Please design the fixed base of a welding robot arm; 300 a year. Heights are from its underside, positions from the vertical slewing axis.

- Below: a flat steel plate, 370 mm square, with M12 threads at ±124 / ±160 and 10 mm pins at ±170 / 80 behind.
- Slewing reducer: its fixed 160 mm hub sits at height 177 and has nine M10 threads on a 118 circle. The hub also has a 6 mm pin hole 59 behind, and an 8 mm hole for old grease to leave by, 49 to the right (seen from the front) and 9 behind. Its case, 222 across, turns round the hub. The turret's underside turns at height 223.
- A 52 mm cable tube comes up through the middle.
- End stop: a sliding block and pads need a trough 176 × 50.4 mm, floor at height 167, centred 187 behind. A blow there is 25 kN.
- A connector panel, 196 × 142, stands upright 232 behind, centred at height 97. Its cables need the space inside.

The arm tips the base with 1.1 kN m. The whole arm, 160 kg, is slung from this piece. Dusty workshop.

The base is a housing, a bearing seat and a cable box in one, so I cast it in grey iron in sand, with one core for the inside. Weight does little harm here, because the base never moves.

A round drum with 8 mm walls carries the reducer in a well. The well's floor is 16 mm thick at the hub, and the nine screws come up through it from below. The well is 236 mm across at the top and narrows slightly downward, which leaves at least 6 mm round the turning case. The top ends at 221, 2 mm under the turret.

The connector box grows out of the back of the drum, and its roof holds the stop trough, so the blow goes straight into the casting.

The foot is 17 mm thick, with raised pads at the corners spot-faced to 19. Tipping about the foot's edge loads each far bolt with 1,100 / (2 × 0.309) = 1.8 kN, little for an M12. Four M10 threads beside the bolts take lifting eyes. The foot, top, seats, trough and connector face are milled.

CAD program (CadQuery, mm):

```python
"""Base."""

import math
import cadquery as cq


def along(y, z=0, way=1):
    """A face that looks back (1) or forward (-1)."""
    return cq.Plane(origin=(0, y, z), xDir=(-way, 0, 0), normal=(0, way, 0))


def level(z, x=0, y=0, way=1):
    """A face that looks up (1) or down (-1)."""
    return cq.Plane(origin=(x, y, z), xDir=(way, 0, 0), normal=(0, 0, way))


def polar(radius, angle):
    return radius * math.cos(math.radians(angle)), radius * math.sin(math.radians(angle))


def ring(circle, count):
    return [polar(circle / 2, 90 + 180 / count + k * 360 / count) for k in range(count)]


def grid(xs, ys):
    return [(x, y) for y in ys for x in xs]


PITCH = {4: 0.7, 5: 0.8, 6: 1, 8: 1.25, 10: 1.5}
CLEAR = {10: 11, 12: 13.5}
LEAD_IN = 0.5
DOWEL_PRESS = 0.03  # a dowel's fixed end sits in a blind hole from an undersize reamer
DOWEL = 6
DOWEL_DEEP = 8
NOTCH, NOTCH_LONG = 4, 5  # an axis is at its zero when a 4 mm gauge enters the notch or pin hole on both sides of the joint
FOOT, FOOT_CORNER, FOOT_THICK = 370, 35, 17
RV_1_CARRIER, RV_1_OUT_CIRCLE = 160, 118
BASE_HIGH, DRUM_LOW, DRUM_TOP = 221, 165, 160
BASE_WALL = 8
DISH, DISH_FLOOR, DISH_UNDER, J1_FACE = 118, 181, 161, 177  # the J1 reducer's well
BOX_HALF, BOX_BACK, BOX_FLOOR, BOX_ROOF, PANEL_Z, PANEL_SILL = 106, 232, 12, 157, 97, 20  # connector box
BOX_STOCK, BOX_DRAFT = 7, 1.2  # as cast, the box stands so far behind the connector face at its foot
BOX_WINDOW = (172, 118)
CORNER_PAD, BOLT_PAD_TOP, SPOT_FACE = [(104, 116), (178, 116, 5), (178, 178, FOOT_CORNER - 7), (104, 178, 5)], 19, (26, 2)
DATUM_HALF, DATUM_Y = 55, 4 - FOOT / 2
FOOT_BOLTS = grid((-124, 124), (-160, 160))
FOOT_DOWELS = grid((-170, 170), (80,))  # a round dowel centres the foot, and a diamond pin, relieved toward it, clocks it
EYES = grid((-152, 152), (-135, 135))  # the folded arm, 160 kg, is slung from four eyebolts DIN 580 M10, each good for 170 kg at 45 degrees
DRAIN_ANGLE, DRAIN_RADIUS, DRAIN_Z = 10, 50, 169.5  # the old grease leaves under the J1 reducer, and through a rib to the outside
DRAIN_PORT_HEAD = (14, 1.5)
DRAIN_D, DRAIN_DEEP = 8.5, DRUM_TOP + 7 - DRAIN_RADIUS + 0.6
TUBE_1 = 52
CLIP_REACH = 28
STOP_FLOOR, STOP_Y = 167, 187
SLIDER = (112, 50, 8)
SLIDER_WEB = 18
SLIDER_PLAY = 0.4
BUFFER = 80
BUFFER_PRELOAD = 1
TROUGH = (SLIDER_WEB + 2 * (BUFFER - BUFFER_PRELOAD), SLIDER[1] + SLIDER_PLAY, SLIDER[2])


def outline(points):
    """A sketch through corners (x, y) or (x, y, radius)."""
    sketch = cq.Sketch().polygon([p[:2] for p in [*points, points[0]]])
    for x, y, radius in (p for p in points if len(p) > 2):
        sketch = sketch.reset().vertices(cq.NearestToPointSelector((x, y, 0))).fillet(radius)
    return sketch.reset()


def turned(points):
    """Revolves corners (radius, height) about the Z axis."""
    return cq.Workplane("XZ").placeSketch(outline(points)).revolve(360, (0, 0, 0), (0, 1, 0))


def block(wide, y0, y1, z0, z1, radius):
    """A box across the middle, with round upright edges."""
    return (
        cq.Workplane(origin=(0, (y0 + y1) / 2, z0))
        .box(wide, y1 - y0, z1 - z0, centered=(True, True, False))
        .edges("|Z")
        .fillet(radius)
    )


def drill(body, face, points, d, depth):
    return body.copyWorkplane(cq.Workplane(face)).pushPoints(points).circle(d / 2).cutBlind(-depth)


def tap(body, face, points, d, depth):
    """The drill runs on below the thread."""
    body = drill(body, face, points, d, depth)
    return drill(body, face, points, d - PITCH[d], depth + 2.5 * PITCH[d])


def ream(body, face, points, d, depth):
    """The drill runs on below the reamed length."""
    body = drill(body, face, points, d, depth)
    return drill(body, face, points, d - 0.2, depth + 0.6)


def base_skin():
    foot = (
        cq.Workplane()
        .placeSketch(cq.Sketch().rect(FOOT, FOOT).vertices().fillet(FOOT_CORNER))
        .extrude(FOOT_THICK, taper=2)
        .faces(">Z")
        .edges()
        .fillet(3)
    )
    drum = turned([(0, 10), (DRUM_LOW + 12, 10), (DRUM_LOW + 12, FOOT_THICK - 1), (DRUM_LOW, FOOT_THICK + 1, 8), (DRUM_TOP, BASE_HIGH), (0, BASE_HIGH)])
    # connector box
    back = BOX_BACK + BOX_STOCK
    box = (
        cq.Workplane(origin=(0, (60 + back) / 2, 0))
        .placeSketch(cq.Sketch().rect(2 * BOX_HALF, back - 60).vertices().fillet(8))
        .extrude(BASE_HIGH, taper=BOX_DRAFT)
    )
    trough = block(TROUGH[0], STOP_Y - TROUGH[1] / 2, STOP_Y + TROUGH[1] / 2, STOP_FLOOR, BASE_HIGH, TROUGH[2])
    corner_pads = (
        cq.Workplane(origin=(0, 0, FOOT_THICK - 1))
        .placeSketch(outline(CORNER_PAD))
        .extrude(BOLT_PAD_TOP + SPOT_FACE[1] - FOOT_THICK + 1, taper=3)
        .mirror("YZ", union=True)
        .mirror("XZ", union=True)
    )
    dish = turned([(0, DISH_FLOOR), (DISH - 30, DISH_FLOOR), (DISH - 29, DISH_FLOOR - 3), (DISH - 1.5, DISH_FLOOR - 3, 4), (DISH, BASE_HIGH + 5), (0, BASE_HIGH + 5)])
    return foot.union(drum).union(box).cut(trough).union(corner_pads).cut(dish)


def base_room():
    roof = BASE_HIGH - 10
    room = turned([(0, -10), (DRUM_LOW - BASE_WALL, -10), (DRUM_TOP - BASE_WALL, roof, 6), (0, roof)])
    for back, low, high in ((FOOT / 2 - 10, -10, BOX_ROOF), (BOX_BACK - 13, BOX_FLOOR, BOX_ROOF), (DRUM_TOP - 10, BOX_FLOOR, roof)):
        room = room.union(block(2 * (BOX_HALF - 12), 60, back, low, high, 8))
    well = turned([(0, DISH_UNDER), (72, DISH_UNDER), (72, DISH_UNDER + 1), (90, DISH_FLOOR - 15), (DISH + 7, DISH_FLOOR - 15, 8), (DISH + 8, BASE_HIGH), (0, BASE_HIGH)])
    # rib round the grease drain
    rib = (
        cq.Workplane(origin=(70, 0, DRAIN_Z - 8))
        .box(DRUM_LOW - 70, 20, 18, centered=(False, True, False))
        .rotate((0, 0, 0), (0, 0, 1), DRAIN_ANGLE)
    )
    window = (
        cq.Workplane("XZ", origin=(0, BOX_BACK - 30, PANEL_Z))
        .rect(*BOX_WINDOW)
        .extrude(-45)
        .edges("|Y")
        .fillet(8)
    )
    return room.cut(well).cut(rib).union(window)


base = base_skin().cut(base_room())

# face for the connector panel
base = base.cut(
    cq.Workplane(origin=(0, BOX_BACK, PANEL_SILL))
    .box(2 * (BOX_HALF + 2), 20, BASE_HIGH + 5 - PANEL_SILL, centered=(True, False, False))
)
base = base.cut(block(2 * DATUM_HALF, DATUM_Y - 30, DATUM_Y, 0, FOOT_THICK, 11))

# seats of the J1 reducer and the tube, with their lead-ins
r = RV_1_CARRIER / 2
base = base.cut(turned([(0, J1_FACE), (r, J1_FACE), (r, DISH_FLOOR - LEAD_IN), (r + LEAD_IN, DISH_FLOOR), (0, DISH_FLOOR)]))
r = TUBE_1 / 2
base = base.cut(turned([(0, DISH_UNDER), (r + LEAD_IN, DISH_UNDER), (r, DISH_UNDER + LEAD_IN), (r, J1_FACE), (0, J1_FACE)]))

under, dish_under, j1_face = level(0, way=-1), level(DISH_UNDER, way=-1), level(J1_FACE)
base = drill(base, level(BOLT_PAD_TOP + SPOT_FACE[1]), FOOT_BOLTS + EYES, *SPOT_FACE)

# grease drain
drain_port = [polar(DRAIN_RADIUS, DRAIN_ANGLE)]
base = drill(base, j1_face, drain_port, *DRAIN_PORT_HEAD)
base = drill(base, j1_face, drain_port, 8, J1_FACE - DRAIN_Z)
drain_face = cq.Plane(
    origin=(*polar(DRUM_TOP + 2, DRAIN_ANGLE), DRAIN_Z),
    xDir=(*polar(1, DRAIN_ANGLE + 90), 0),
    normal=(*polar(1, DRAIN_ANGLE), 0),
)
base = tap(base, drain_face, [(0, 0)], 10, 14)

base = drill(base, under, FOOT_BOLTS, CLEAR[12], BOLT_PAD_TOP)
base = ream(base, under, FOOT_DOWELS, 10, FOOT_THICK)
base = tap(base, under, EYES, 10, BOLT_PAD_TOP)  # with the 25 mm collar on its spot face, the 17 mm shank ends 2 mm over the mounting face
base = drill(base, dish_under, ring(RV_1_OUT_CIRCLE, 9), CLEAR[10], J1_FACE - DISH_UNDER)
base = ream(base, j1_face, [(0, RV_1_OUT_CIRCLE / 2)], DOWEL - DOWEL_PRESS / 2, DOWEL_DEEP)  # grey iron bears less of a press
base = tap(base, dish_under, ring(65, 4), 5, 9)
base = tap(base, dish_under, [(CLIP_REACH, -62)], 6, 10)
base = tap(base, dish_under, [polar(66, angle) for angle in (90, 50, 130)], 4, 8)  # from the power socket, to the panel, and up the arm
base = tap(base, along(BOX_BACK), [(-44, 186)], 8, 12)  # for the cell's bonding strap
base = tap(base, along(BOX_BACK, PANEL_Z), grid((-92, 27, 92), (-65, 65)), 4, 8)
base = tap(base, level(BASE_HIGH), grid(range(-75, 76, 30), (BOX_BACK - 10,)), 8, 22)

drain = (
    cq.Workplane(origin=(DRUM_TOP + 2, 0, DRAIN_Z))
    .polyline([(0, 0), (0, DRAIN_D / 2), (-DRAIN_DEEP, DRAIN_D / 2), (-DRAIN_DEEP - 0.3 * DRAIN_D, 0)])
    .close()
    .revolve(360, (0, 0, 0), (1, 0, 0))
    .rotate((0, 0, 0), (0, 0, 1), DRAIN_ANGLE)
)
base = base.cut(drain)

base = (
    base.copyWorkplane(cq.Workplane(level(BASE_HIGH, DRUM_TOP - 2 + NOTCH)))
    .slot2D(3 * NOTCH, NOTCH)
    .cutBlind(-NOTCH_LONG)
)

result = base
```
